Wire wound straight over the sharp end of a stator tooth would cut its enamel. Design the piece that sits on each tooth end and guides the end turns.

Datum: motor axis and end face of the steel stack. The tooth is 6 mm wide and runs from radius 23.6, behind its tip, to 34.4 at the slot's floor. Paper liners along both flanks stand 2.3 mm out of the stack. The stator bore is Ø45; keep out of it. Slot mouths of 2.5 mm must stay open for the winding needle.

The coil is 44 turns of 0.75 mm wire, at most 4.5 mm deep, and pulls inward and outward as it builds. A flat ring board, Ø47 to Ø71, lies 7.3 mm above the stack and needs support. The housing's bore is Ø74.

Hot windings at mains voltage; flame-retardant grade required. 480,000 a year.

The piece needs insulation, stiffness when hot and thin walls in large numbers, so it is moulded in flame-retardant PA6-GF30.

A bridge as wide as the tooth lies under the wire. It is 2.4 mm high, just above the ends of the paper, so the liners stay between wire and steel. Its upper edges are rounded to 0.8 mm, for the enamel. A pocket from below leaves walls of about 1 mm, which mould evenly.

Two 1 mm cheeks hold the turns. The inner one is 4.5 high and about 9.5 wide, which keeps the slot mouths open, and it stops just outside the Ø45 bore. The outer one is 14 wide and 7.3 high. The winding's top is at 2.4 + 4.5 = 6.9, so the board rests on the outer cheeks and not on the wire.

The cheeks taper upward and the pocket has draft, so a plain two-part mould parting at the stack's face releases it.

The part in CadQuery (millimetres):

```python
"""Tooth insulator. Stands on a tooth's end between the liners: a bridge under the end turns, and two cheeks that hold them."""

import math
import cadquery as cq

TEETH = 12
TOOTH_W = 6
TIP_BACK = 23.6
SLOT_FLOOR = 34
SLOT_MOUTH = 2.5
BRIDGE_T, CHEEK, CHEEK_PLAY, INNER_CHEEK, OUTER_CHEEK, OUTER_CHEEK_W = 2.4, 1, 0.03, 4.5, 7.3, 14
DRAFT = 1
tan = lambda degrees: math.tan(math.radians(degrees))
polar = lambda r, degrees: (r * math.cos(math.radians(degrees)), r * math.sin(math.radians(degrees)))


def between(x0, x1, y0, y1, radius=0):
    outline = cq.Sketch().rect(x1 - x0, y1 - y0)
    if radius:
        outline = outline.vertices().fillet(radius).reset()
    return cq.Workplane("XY", origin=((x0 + x1) / 2, (y0 + y1) / 2, 0)).placeSketch(outline)


HALF_SLOT = 180 / TEETH
slot_middle = lambda r, gap=0: r * tan(HALF_SLOT) - gap / math.cos(math.radians(HALF_SLOT))
slot_floor = lambda v: (SLOT_FLOOR - polar(v, HALF_SLOT)[1]) / polar(1, HALF_SLOT)[0]
BRIDGE_FROM, BRIDGE_TO = TIP_BACK - CHEEK_PLAY, slot_floor(TOOTH_W / 2) + CHEEK_PLAY

tip = slot_middle(BRIDGE_FROM - CHEEK, SLOT_MOUTH / 2)
bridge = (
    between(BRIDGE_FROM - CHEEK / 2, BRIDGE_TO + CHEEK / 2, -TOOTH_W / 2, TOOTH_W / 2)
    .extrude(BRIDGE_T)
    .edges("|X and >Z")
    .fillet(0.8)
)
inner_cheek = between(BRIDGE_FROM - CHEEK, BRIDGE_FROM, -tip, tip).extrude(INNER_CHEEK, taper=0.6)
outer_cheek = between(BRIDGE_TO, BRIDGE_TO + CHEEK, -OUTER_CHEEK_W / 2, OUTER_CHEEK_W / 2).extrude(OUTER_CHEEK, taper=0.6)
pocket = between(
    BRIDGE_FROM + 0.2, BRIDGE_TO - 0.2, CHEEK - TOOTH_W / 2, TOOTH_W / 2 - CHEEK, 0.5
).extrude(BRIDGE_T - CHEEK, taper=DRAFT)

result = bridge.union(inner_cheek).union(outer_cheek).cut(pocket)
```
